- Job: keep spray out of a motor controller where its leads enter from the arm.
- Datum: centre of the opening, on the joint face between housing (above) and saddle (below); y along the opening.
- Housing: round-ended slot 26 x 14 mm, 5 mm deep, widened to 28 x 16 mm over the first 3.2 mm.
- Saddle: the same 26 x 14 mm slot, through a wall about 4 mm thick at its centre. Screws draw it flat against the housing.
- Leads, in one row: 4.2 mm at y = ±3.6 and 2.5 mm at y = ±9.
- The leads arrive soldered to the board, with a 21 x 10.4 mm plug on the far end; neither may be undone.
- The slots' metal edges must not chafe the leads.
- Wet, with pesticide and vibration.
- 1,200 openings a year.

The plug is far bigger than the leads, so a closed seal could not be threaded on. I split it through the row of lead holes. The holes are symmetrical, so both halves are the same part and come from one mould.

EPDM is soft enough to close the split and stands the wet. A collar 4 mm thick sits in the 3.2 mm seat. Drawing up the saddle squeezes it by 20%, which presses it against seat, saddle and leads. It is also 0.1 mm oversize all round.

Above the collar the body fills the slot to the housing's floor. Below, a sleeve reaches 4 mm into the saddle and holds the leads away from the slot's metal edges. The holes have the leads' own diameters and rely on the squeeze for their grip.

The model, in FreeCAD:

```python
"""Lead seal. One of two halves that are laid round the finished leads; origin on the saddle's top. The squeezed collar shuts the split, and the sleeve lines the slots of housing and saddle."""

import FreeCAD as App
import Part
from FreeCAD import Vector
import math

POWER_LEAD_D = 4.2
SIGNAL_LEAD_D = 2.5
LEAD_SLOT = (26, 14)
LEAD_SEAT_RIM, LEAD_SEAT_DEPTH, LEAD_SLEEVE_L = 1, 3.2, 4  # the saddle squeezes the two halves of their seal into this seat of the housing
SADDLE_TOP = 24
CASE_FLOOR = 29
POWER_Y, SIGNAL_Y = 3.6, 9  # pads on the controller board, in one row: throttle, plus, minus and lamp from -y to +y
SEAL_SQUEEZE = 0.2
DOWN = Vector(0, 0, -1)


def half_slot(z, grow=0):
    """The +x half of the lead slot, split along its length."""
    r = LEAD_SLOT[1] / 2 + grow
    end = LEAD_SLOT[0] / 2 + grow
    y = end - r
    k = r * math.sqrt(0.5)
    low, high = Vector(0, -end, z), Vector(0, end, z)
    side_low, side_high = Vector(r, -y, z), Vector(r, y, z)
    edges = [
        Part.Arc(low, Vector(k, -y - k, z), side_low).toShape(),
        Part.LineSegment(side_low, side_high).toShape(),
        Part.Arc(side_high, Vector(k, y + k, z), high).toShape(),
        Part.LineSegment(high, low).toShape(),
    ]
    return Part.Face(Part.Wire(edges))


high = CASE_FLOOR - SADDLE_TOP
sleeve = half_slot(high).extrude(DOWN * (high + LEAD_SLEEVE_L))
collar = half_slot(LEAD_SEAT_DEPTH, LEAD_SEAT_RIM + 0.1).extrude(DOWN * (LEAD_SEAT_DEPTH / (1 - SEAL_SQUEEZE)))
seal = sleeve.fuse(collar).removeSplitter()
for y, d in ((POWER_Y, POWER_LEAD_D), (SIGNAL_Y, SIGNAL_LEAD_D)):
    for j in (1, -1):
        seal = seal.cut(Part.makeCylinder(d / 2, high + LEAD_SLEEVE_L, Vector(0, j * y, high), DOWN))

result = seal.removeSplitter()
Part.show(result)
```
